- Covers the gap between a robot's torso and its arm, and gives the arm's knitted sleeve an end to hold on to. 300 a year, two a robot.
- Datum: centre of the shoulder drive's output face; distances are outward, up and forward on the left arm. The right arm is the left one turned half round about the upright, so there "forward" is rearward, and the same part fits both.
- It rides on an aluminium yoke, 70 mm high, with M3 threads in its upper and lower faces, 25 out and 20 forward.
- It turns with the yoke by ±170° inside a round 130 mm opening in the torso's skin, whose rim lies up to 32 out. Above the axis the skin ends 16 out. A fixed plate ends 15 out.
- The yoke's outer end is a ring of 88 mm diameter, axis front to back, 80 out.
- The arm's link swings ahead of a plane 43 forward, from 35 out.
- Load: the pull of the sleeve.

Turning in a round hole and ending in an arm-shaped sleeve call for two different sections. The cowl starts nearly round, 120 mm across, 17.5 mm out, which leaves 2.5 mm to the fixed plate and 1.5 mm to the edge of the skin above the axis. By 54 mm out it has become a box of 97 × 104 mm with 8 mm corners. At 32 mm out, where the opening's rim ends, its farthest corner is 64 mm from the axis, so it still turns inside the 65 mm radius of the opening. Farther out the corners grow to 69 mm, clear of the torso.

A 92 mm bore across the outer end clears the yoke's ring by 2 mm all round. The front is cut away from 34 mm out, 42 mm forward of the axis, so that the arm's link can pass.

What remains is a wall with changing section and deep cut-outs, 2 mm thick square to the axis and 1.5 mm through its steepest slope, underneath. That suits powder printing in PA12, which needs neither draft nor a mould. Two bosses reach in to the yoke and sink the M3 heads.

The model, in build123d:

```python
"""Shoulder cowl, in the shoulder yoke's frame: the origin is the brief's datum, -z is outward, +x up and, on the left arm, -y forward."""

import math
from dataclasses import dataclass
from build123d import *

def sin(a):
    return math.sin(math.radians(a))


def cos(a):
    return math.cos(math.radians(a))


def polar(r, a):
    return r * cos(a), r * sin(a)


def bolt_circle(d, count, centre=(0, 0), first=None):
    """Evenly spaced spots, which straddle the u axis unless a first angle is given."""
    first = 180 / count if first is None else first
    return [(centre[0] + d / 2 * cos(first + 360 * k / count), centre[1] + d / 2 * sin(first + 360 * k / count)) for k in range(count)]


SHOULDER_X = 212
PRINTED_WALL = 2
CLEAR = {2: 2.4, 2.5: 2.9, 3: 3.4, 4: 4.5, 5: 5.5, 6: 6.6, 8: 9, 10: 11}
SINK = {2: 4.3, 2.5: 5.1, 3: 6.1, 4: 7.6, 5: 9.2, 6: 10.8, 8: 14, 10: 17}
PROUD = 2
PRESS = 0.04
BEARING_PRESS = 0.01
SHIELD_T = 5
ENCODER_ROOM = 5
BOARD_SCREW_ANGLES = 90, 225, 315


@dataclass(frozen=True)
class Train:
    """What drives of neighbouring sizes share: shaft line, brake, encoders and driver."""
    name: str
    tube: float
    tube_bore: float
    shaft: float
    bearing: float
    bearing_name: str
    brake_d: float
    brake_h: float
    brake_nm: float
    board_d: float
    board_screws_d: float
    board_m: float
    plug_w: float
    plug_room: float
    pad_r: float
    track_r: float  # of the motor's code disc
    magnet_d: float  # the output's encoder ring
    bus: str

    nose = property(lambda t: t.shaft - 1 + (PRESS / 2 if t is SMALL else PRESS))  # ground, 0.2% over the bores of wave generator and brake disc at most
    seat = property(lambda t: t.bearing - BEARING_PRESS)
    brake_pads = property(lambda t: polar(t.brake_d / 2 - 4, 50))
    # The leads come up through these holes (place, diameter), and are soldered from above.
    motor_hole = property(lambda t: (polar(t.pad_r - 1, 241), 4.3 if t is LARGE else 3.2))
    brake_hole = property(lambda t: (polar(t.brake_d / 2 - 2, 70), 3.2))


SMALL = Train("S", 8, 7, 12, 18, "6701", 0, 0, 0, 43, 36, 2, 14, 9, 18, 11, 13, "VM GND CANH CANL")
MEDIUM = Train("M", 16, 14, 25, 32, "6705", 50, 10, 1.3, 60, 44, 2.5, 19, 9, 27, 14.5, 23, "VM VM GND GND CANH CANL")
LARGE = Train("L", 22, 20, 30, 37, "6706", 72, 12, 4, 88, 65, 3, 26, 11, 40, 18, 32, "VM VM VM AUX STOP1 CANH ETH+ GND GND GND ON STOP2 CANL ETH-")


@dataclass(frozen=True)
class Drive:
    size: int
    ratio: int
    rated: float
    peak: float
    train: Train
    od: float
    nose_d: float
    nose: float
    cup: float
    spline: float
    mount_d: float
    mount_m: float
    out_d: float
    out_screws_d: float
    out_m: float
    out_count: int
    stator_d: float
    stack: float
    winding: float
    gap_d: float
    rotor_bore: float
    motor_nm: float
    rear_d: float
    rear_bore: float
    reducer_grams: float
    motor_grams: float

    pitch_d = property(lambda d: 2.54 * d.size)
    seat_z = property(lambda d: PROUD + d.nose)
    housing_z = property(lambda d: d.seat_z + d.cup)
    stack_z = property(lambda d: d.housing_z + (7 if d.train is SMALL else 4) + d.winding)
    shield_z = property(lambda d: d.stack_z + d.stack + d.winding + 1)
    encoder_z = property(lambda d: d.shield_z + SHIELD_T + d.train.brake_h + 0.5)
    board_z = property(lambda d: d.shield_z + SHIELD_T + d.train.brake_h + ENCODER_ROOM)
    length = property(lambda d: d.board_z + d.train.plug_room)
    lead_r = property(lambda d: d.stator_d / 2 - 4)
    ring_r = property(lambda d: d.od / 2 + 1)
    mount_screws = property(lambda d: bolt_circle(d.mount_d, 8))
    tie_screws = property(lambda d: bolt_circle(d.mount_d, 4))
    out_screws = property(lambda d: bolt_circle(d.out_screws_d, d.out_count))
    rear_screws = property(lambda d: bolt_circle(d.od - 7, 8))
    cap_screws = property(lambda d: d.rear_screws[1::3])
    board_screws = property(lambda d: [polar(d.train.board_screws_d / 2, a) for a in BOARD_SCREW_ANGLES])


D25 = Drive(25, 120, 67, 167, MEDIUM, 86, 66, 10, 26, 10, 77, 4, 55, 44, 5, 8, 70, 10, 5, 51, 40, 0.75, 86, 73, 820, 265)
SHOULDER_FACE = 132


@dataclass(frozen=True)
class RingLink:
    """A channel that hangs from a drive's output at z = 0, and ends in the ring for the next drive, whose axis lies along y."""
    sits_on: Drive
    holds: Drive
    length: float
    offset: float
    face_y: float
    half: float
    crank: float
    toe: float  # how far past the ring's rim the slope of the ribs meets the seat
    toe_r: float  # the radius in which they run out there

    place = property(lambda k: Plane((k.offset, k.face_y, -k.length), x_dir=(0, 0, 1), z_dir=(0, 1, 0)).location)


SHOULDER_YOKE = RingLink(D25, D25, SHOULDER_X - SHOULDER_FACE, 0, -44, 35, 6, 4, 18)
COWL_SCREW = (-20, -25)
CUT, KEEP = Mode.SUBTRACT, Mode.INTERSECT
SIDES = (1, -1)


def outline(*corners):
    """A sketch through corners (u, v), or (u, v, radius) where they are rounded."""
    spots = [Vector(c[0], c[1]) for c in corners]
    turns = []
    for k, (p, corner) in enumerate(zip(spots, corners)):
        r = corner[2] if len(corner) > 2 else 0
        a, b = (spots[k - 1] - p).normalized(), (spots[(k + 1) % len(spots)] - p).normalized()
        half = a.get_angle(b) / 2
        turns.append([p + a * (r * cos(half) / sin(half)), p + (a + b).normalized() * (r / sin(half) - r), p + b * (r * cos(half) / sin(half))] if r else [p])
    return joined(turns)


def joined(turns):
    with BuildSketch(mode=Mode.PRIVATE) as sketch:
        with BuildLine():
            for turn, following in zip(turns, turns[1:] + turns[:1]):
                if len(turn) == 3:
                    ThreePointArc(*turn)
                if (turn[-1] - following[0]).length > 1e-4:
                    Line(turn[-1], following[0])
        make_face()
    return sketch.sketch


def oblong(u0, u1, v0, v1, r=0):
    return outline((u0, v0, r), (u1, v0, r), (u1, v1, r), (u0, v1, r))


def discs(d, *spots):
    with BuildSketch(mode=Mode.PRIVATE) as sketch:
        with Locations(*(spots or [(0, 0)])):
            Circle(d / 2)
    return sketch.sketch


def on(axis, at, sketch):
    """The sketch square to an axis: its u and v are y and z on x, x and z on y, x and y on z."""
    return {"x": Plane.YZ.offset(at), "y": Plane.XZ.offset(-at), "z": Plane.XY.offset(at)}[axis] * sketch


def prism(axis, start, end, sketch, mode=Mode.ADD):
    """Extrudes the sketch along an axis from one coordinate to another."""
    return extrude(on(axis, min(start, end), sketch), abs(end - start), dir=[float(axis == a) for a in "xyz"], mode=mode)


def holes(axis, start, end, d, *spots):
    prism(axis, start, end, discs(d, *spots), CUT)


def tapered(axis, *levels, mode=Mode.ADD):
    """A ruled loft through (coordinate, sketch) pairs."""
    return loft([on(axis, at, sketch).face() for at, sketch in levels], ruled=True, mode=mode)


def under(skin, axis, start, end, sketch):
    """The part of a prism that lies inside a skin: a boss, a rib or a bonding block."""
    with BuildPart(mode=Mode.PRIVATE) as block:
        prism(axis, start, end, sketch)
        add(skin, mode=KEEP)
    return block.part


def screw_wells(axis, seat, outside, *spots):
    """Deep counterbores for M3 screws, whose heads bear 3 from the seat."""
    holes(axis, seat, outside, CLEAR[3], *spots)
    holes(axis, seat + math.copysign(3, outside - seat), outside, SINK[3], *spots)


def cowl_body(inset):
    """In the shoulder yoke's frame, where +x is up."""
    levels = ((17.5, (-60, 60, -60, 60), 58), (32, (-48, 56, -52, 52), 30), (54, (-47, 50, -52, 52), 8))
    return tapered("z", *((-z, oblong(*(v - math.copysign(inset, v) for v in box), r - inset)) for z, box, r in levels), mode=Mode.PRIVATE)


k = SHOULDER_YOKE
with BuildPart() as cowl:
    add(cowl_body(0))
    add(cowl_body(PRINTED_WALL), mode=CUT)
    for s in SIDES:
        add(under(cowl_body(PRINTED_WALL / 2), "x", s * k.half, s * 70, discs(10, COWL_SCREW)))
        screw_wells("x", s * k.half, s * 70, COWL_SCREW)
    holes("y", -70, 70, 92, (0, -k.length))
    prism("y", -70, k.face_y + PROUD, oblong(-70, 70, -k.length, -34), CUT)  # the shoulder link passes here

result = cowl.part
```
